This core carries the field of a two-pole series motor that stands upright in a housing. Sizes are from the motor's axis.
- Armature: 33.2 mm across and 48 mm long, with a 0.4 mm air gap all round.
- Field: one coil round each pole, about 6 mm deep radially, wound in place with a needle. The poles face left and right.
- Ends: the housing below and the bearing mount above each centre the core in a 62 mm register, at the front and back only. They are 48 mm apart.
- Two M4 screws pass from mount to housing, 27 mm in front of the axis and 27 mm behind.
- The housing's wall is 30 mm to the right.

The field current comes in pulses, from rectified mains. Peak torque is 0.25 N m, and the windings may reach 130 °C. 5,000 a year.

Pulsed current would drive eddy currents through solid iron, so the core is a stack of 96 sheets, each 0.5 mm thick. They are stamped from M400-50A and interlocked, and an epoxy coat insulates the slots from the wire.

The bore is 34 mm, for the air gap. The outside is 62 mm round to fit both registers, but a full circle would reach 31 mm to the right and hit the wall at 30 mm. Flats at the left and right bring the core down to 50 mm wide, and the arcs that the registers need remain at front and back.

Each pole is 17 mm wide, with shoes 2 mm thick that spread the field round the armature and hold the coil in. The shoe tips stop 20 mm apart, which lets the winding needle through. The 4.2 mm screw holes lie at front and back, where the ring is 8.2 mm deep, so about 2 mm of iron remains on each side of them.

CAD program (CadQuery, mm):

```python
"""Stator core."""

import cadquery as cq

STACK_H = 48
STATOR_R = 31
STATOR_FLATS = 50
STATOR_BORE_R = 17
TIE_Y = 27


def make_stator_core():
    room = (
        cq.Workplane("XY")
        .circle(STATOR_R - 5.5)
        .extrude(STACK_H)
        .intersect(
            cq.Workplane("XY").rect(STATOR_FLATS - 9, 2 * TIE_Y - 8.5).extrude(STACK_H)
        )
    )
    shoes = (
        cq.Workplane("XY")
        .circle(STATOR_BORE_R + 2)
        .extrude(STACK_H)
        .cut(cq.Workplane("XY").rect(20, 60).extrude(STACK_H))
    )
    core = (
        cq.Workplane("XY")
        .circle(STATOR_R)
        .extrude(STACK_H)
        .intersect(
            cq.Workplane("XY").rect(STATOR_FLATS, 2 * STATOR_R + 1).extrude(STACK_H)
        )
        .cut(room)
        .union(shoes)
        .union(cq.Workplane("XY").rect(STATOR_FLATS - 2, 17).extrude(STACK_H))
        .cut(cq.Workplane("XY").circle(STATOR_BORE_R).extrude(STACK_H))
        .cut(
            cq.Workplane("XY")
            .pushPoints([(0, -TIE_Y), (0, TIE_Y)])
            .circle(2.1)
            .extrude(STACK_H)
        )
    )
    return core


result = make_stator_core()
```
